The steel frame under a camera robot has two long tubes with open ends. People carry and push the frame by hand, and it stands on dusty stage floors. The ends have to be closed for good.

- Tube: 40 × 40 mm, 5 mm wall, 5 mm outside corner radius, 594 mm long, mild steel.
- At each end a solid 40 × 40 mm cross bar is already welded against the tube's inner side. Its outer face lies 3 mm past the tube's end.
- The finished frame may be up to 610 mm long.
- Nothing may stand out past the tube's four sides, since the frame lies flat on a deck.
- The tube has other holes, so the closure needs no vent.
- The frame is welded and then coated as a whole.
- No load except knocks. 400 a year.

A pushed-in plastic plug could be knocked out and could not go through the coating oven, so the end gets a welded steel plate. It is laser-cut from 3 mm S235, which takes a weld against the 5 mm wall and survives knocks.

The outline is the tube's own, 40 × 40 mm with 5 mm corners. It lies flush on all four sides, so the frame still rests flat once the welds are ground, and the welder lines it up by feel without a jig. On the inner side the cap's edge lies against the cross bar, which covers the seam; there the cap is welded to the bar instead, down the end face, where the two are flush. Two caps bring the tube to 600 mm, inside the limit. There are no holes, because the tube breathes through its own. The cut edges are tumbled before welding, so the coating holds on them and hands meet no burr.

The part in FreeCAD (millimetres):

```python
"""Tube cap."""

import FreeCAD as App
import Part
from FreeCAD import Vector

TUBE_WALL = 5
TUBE = 40
CAP_SHEET = 3


def tube_corner(wall):
    return max(wall, 3)


plate = Part.makeBox(TUBE, TUBE, CAP_SHEET, Vector(-TUBE / 2, -TUBE / 2, 0))
upright = [e for e in plate.Edges if e.BoundBox.ZLength > CAP_SHEET / 2]
plate = plate.makeFillet(tube_corner(TUBE_WALL), upright)

result = plate
Part.show(result)
```
